The carriage of a wafer slide is pulled by a toothed belt that runs low beside its rail. This arm links the two. Datum: rail centre line x 0, carriage middle y 0, deck z 0.

- Carriage: side face at x 21, z 34–41; M3 threads at y ±16, z 37.5.
- Belt: 3 mm pitch, 9 mm wide, z 3.5–12.5. Its toothed side faces the rail, with lands at x 15.85 and teeth 1.15 mm deep; its back is at x 17.03.
- A clamp plate, 15.5 mm long about y 2.5, presses on the belt's back. M2 screws at y −2 and 7, z 15.2.
- Sensor flag on the outer side, at x 27: M2 screws at y 0, z 30 and 35.5.
- End stops: 5 mm urethane caps meet the arm at y ±20, x 24.5, z 26.
- Keep clear of the rail and its support (to x 12, z 28.5) and the runner block (to x 20, from z 24).
- Pull: 24 N at most.
- 120 a year, clean room.

The arm has to reach from the carriage's side, under the runner block, to a belt that runs close to the rail. That gives a wall, a step inward and a jaw hanging from it. It passes rail, support and block with 1 mm to spare.

The jaw has five gaps for the belt's teeth, so each tooth carries 24/5 = 4.8 N. The gaps are 2.3 mm wide and 1.25 mm deep, and 1.6 mm of metal remains behind them. The plate's seat lies at x 16.91, 0.12 mm below the belt's back, so tightening the plate squeezes the belt by that amount and no more.

The wall is 6 mm thick and 40 mm long. Its ends serve as the faces for the stops. The belt pulls 29.5 mm below the M3 screws, which are 32 mm apart: 24 × 29.5/32 = 22 N up or down on each.

I mill it from 6061 bar in one piece, cutting the gaps from the open outer side, and clear anodise it.

CAD program (FreeCAD, mm):

```python
"""Belt arm. Reaches from the saddle's side under the runner block to the belt. Origin: on the deck, under the carriage's middle."""

import math
import FreeCAD as App
import Part
from FreeCAD import Vector

CLEAR = {2: 2.4, 2.5: 2.9, 3: 3.4, 4: 4.5}
SPINE_H = 20
GUIDE_H = 14
SADDLE_T = 7  # the saddle is the carriage's plate, to whose side this arm is screwed
SADDLE_W = 42
SADDLE_Z = SPINE_H + GUIDE_H
SADDLE_TOP, SADDLE_MID = SADDLE_Z + SADDLE_T, SADDLE_Z + SADDLE_T / 2
BELT_PITCH, BELT_W, BELT_Z = 3, 9, 8
BELT_BACK, BELT_LAND = 0.8, 0.38  # outside and inside the pitch line
TOOTH_GAP_W = 2.3
TOOTH_GAP_DEPTH = 1.25
PULLEY_TEETH = 34
PULLEY_R = PULLEY_TEETH * BELT_PITCH / (2 * math.pi)
BELT_ARM_T, BELT_ARM_L = 6, 40
BELT_ARM_SCREWS, BELT_ARM_STEP = (-16, 16), (18.5, 23)
BELT_ARM_X, BELT_ARM_TOP = SADDLE_W / 2 + BELT_ARM_T, SADDLE_TOP
JAW_X, JAW_Y, JAW_Z, JAW_LAND_Z = 13, 2.5, 2.5, 13
JAW_L, JAW_TEETH = 15.5, 5
JAW_SCREWS, JAW_SCREW_Z = (-4.5, 4.5), 15.2
JAW_SQUEEZE = 0.12
JAW_FACE_X, JAW_SEAT_X = PULLEY_R - BELT_LAND, PULLEY_R + BELT_BACK - JAW_SQUEEZE
FLAG_SCREW_Z = (30, 35.5)
LEFT = Vector(-1, 0, 0)


def slab(x, y, z):
    """A box between the limits x, y and z."""
    return Part.makeBox(x[1] - x[0], y[1] - y[0], z[1] - z[0], Vector(x[0], y[0], z[0]))


def span(width, middle=0):
    return middle - width / 2, middle + width / 2


def bore(d, depth, x, y, z):
    """A flat-bottomed or through hole, from x towards the rail."""
    return Part.makeCylinder(d / 2, depth, Vector(x, y, z), LEFT)


def tooth_gap(y):
    """A gap with a round top, open at the jaw's lower end."""
    x, r = JAW_FACE_X - TOOTH_GAP_DEPTH, TOOTH_GAP_W / 2
    bottom, top = JAW_Z - 1, BELT_Z + BELT_W / 2
    a, b = Vector(x, y - r, bottom), Vector(x, y - r, top)
    c, d = Vector(x, y + r, top), Vector(x, y + r, bottom)
    wire = Part.Wire([
        Part.makeLine(a, b),
        Part.Arc(b, Vector(x, y, top + r), c).toShape(),
        Part.makeLine(c, d),
        Part.makeLine(d, a),
    ])
    return Part.Face(wire).extrude(Vector(2 * TOOTH_GAP_DEPTH, 0, 0))


inner, outer, (low, high) = SADDLE_W / 2, BELT_ARM_X, BELT_ARM_STEP
arm = slab((inner, outer), span(BELT_ARM_L), (low, BELT_ARM_TOP))

profile = [(JAW_X, JAW_Z), (JAW_FACE_X, JAW_Z), (JAW_FACE_X, JAW_LAND_Z), (JAW_SEAT_X, JAW_LAND_Z), (JAW_SEAT_X, low), (inner, low), (inner, high), (JAW_X, high)]
points = [Vector(x, JAW_Y - JAW_L / 2, z) for x, z in profile]
jaw = Part.Face(Part.makePolygon(points + points[:1])).extrude(Vector(0, JAW_L, 0))
arm = arm.fuse(jaw).removeSplitter()

# gaps for the belt's teeth
cuts = [tooth_gap(JAW_Y + (i - (JAW_TEETH - 1) / 2) * BELT_PITCH) for i in range(JAW_TEETH)]
cuts += [bore(2, BELT_ARM_T, JAW_SEAT_X, JAW_Y + y, JAW_SCREW_Z) for y in JAW_SCREWS]
cuts += [bore(2, BELT_ARM_T, outer, 0, z) for z in FLAG_SCREW_Z]
cuts += [bore(CLEAR[3], BELT_ARM_T, outer, y, SADDLE_MID) for y in BELT_ARM_SCREWS]
arm = arm.cut(cuts).removeSplitter()

result = arm
Part.show(result)
```
